A cable chain follows the carriage of a CNC router, and its lower run needs something to lie on.

Datum: the chain's centre line, midway between two uprights; heights are from the uprights' screws.
1. The uprights' inner faces are 632 mm apart. Each offers two M4 screws from outside, 10 mm ahead of and behind the centre line.
2. The chain is 38 mm wide and 18 high. It lies 13.5 mm above the screws.
3. Its fixed end, 150 mm left of the middle, takes two M4 screws from above, 18 mm apart across the chain.
4. Chain and cables weigh about 1 kg, and the run rolls to and fro. One of the cables carries 230 V.
5. A moving plate passes 35 mm ahead of the centre line; a cable on its back comes to 31.5 mm. At the left end a motor hangs 47 mm above the screws, and a switch 31 mm.
6. Two cables come in from the front there, within 14 mm of the upright and 17 mm above the screws. An earth screw stands 10 mm out of the upright, 24 mm behind the centre line and 23 mm above the screws.

Sixty a year, for a dusty workshop.

One kilogram over 632 mm is a light load, so a folded trough of 1.5 mm steel does it; the two lips give the stiffness that the flat sheet lacks. They stand 12 mm high and 53 mm apart inside. That leaves the 38 mm chain room to roll, and the front lip stays 7 mm from the moving plate and 3.5 mm from its cable. The lips' tops are 24 mm above the screws, 7 mm under the switch.

At each end an ear, 36 mm wide and 21 deep, folds down against the upright. Folding down puts the screws below the floor, out of the chain's way. M4 clinch nuts in the ears let the screws go in from outside with no spanner behind them, and two more in the floor hold the chain's end.

The lips stop at ±298 mm, 18 mm short of the uprights. At the left end that lets the two cables in with 4 mm to spare, and clears the earth screw by 8 mm. The tray is powder coated black, but the clinch nuts' threads are masked and the screws' heads seat on bare metal, for the screws earth the tray to the uprights.

CAD program (CadQuery, mm):

```python
"""Chain tray. A trough between the uprights.

x runs to the right from the middle and y to the rear, with the chain's centre line at y = 433.
z = 0 is the floor's underside, 12 above the uprights' screws; DUCT_Z and DUCT_SCREWS give heights from the bench.
"""

import cadquery as cq

LIGHT = 1.5  # sheet thickness
CLINCH = {3: (4.2, 6.3, 1.5), 4: (5.4, 7.9, 2), 6: (8.7, 11, 4)}  # self-clinching nuts: hole, body, height
WIDTH = 700
UPRIGHT_X = 316  # inner faces
DUCT_Y, DUCT_W, DUCT_Z, DUCT_LIP, DUCT_LIP_X = 433, 56, 322, 12, 298  # chain tray
DUCT_SCREWS, DUCT_EAR, DUCT_EAR_W = [(DUCT_Y - 10, 310), (DUCT_Y + 10, 310)], 21, 36
CHAIN_PITCH = 18
X_CHAIN_FIXED = -150


def channel(length, width, height, t, corner=2):
    """A sheet along x with both sides folded up, with an inside radius of one thickness."""
    centered = (True, True, False)
    outer = cq.Workplane("XY").box(length, width, height, centered=centered).edges("|X and <Z").fillet(2 * t)
    inner = (
        cq.Workplane("XY", origin=(0, 0, t))
        .box(length, width - 2 * t, height, centered=centered)
        .edges("|X and <Z")
        .fillet(t)
    )
    return outer.cut(inner).edges("|Y and >Z").fillet(corner)


X_CHAIN_SCREWS = [(X_CHAIN_FIXED, DUCT_Y + s * CHAIN_PITCH / 2) for s in (-1, 1)]

ear = (DUCT_SCREWS[0][0] + DUCT_SCREWS[1][0]) / 2
trough = channel(2 * DUCT_LIP_X, DUCT_W, DUCT_LIP, LIGHT).translate((0, DUCT_Y, 0))
ears = (
    channel(DUCT_EAR_W, 2 * UPRIGHT_X, DUCT_EAR, LIGHT)
    .rotate((0, 0, 0), (0, 0, 1), 90)
    .rotate((0, 0, 0), (1, 0, 0), 180)
    .translate((0, ear, LIGHT))
)
chain_holes = cq.Workplane("XY").pushPoints(X_CHAIN_SCREWS).circle(CLINCH[4][0] / 2).extrude(LIGHT)
ear_holes = (
    cq.Workplane("YZ")
    .pushPoints([(y, z - DUCT_Z) for y, z in DUCT_SCREWS])
    .circle(CLINCH[4][0] / 2)
    .extrude(WIDTH / 2, both=True)
)

result = trough.union(ears).cut(chain_holes).cut(ear_holes)
```
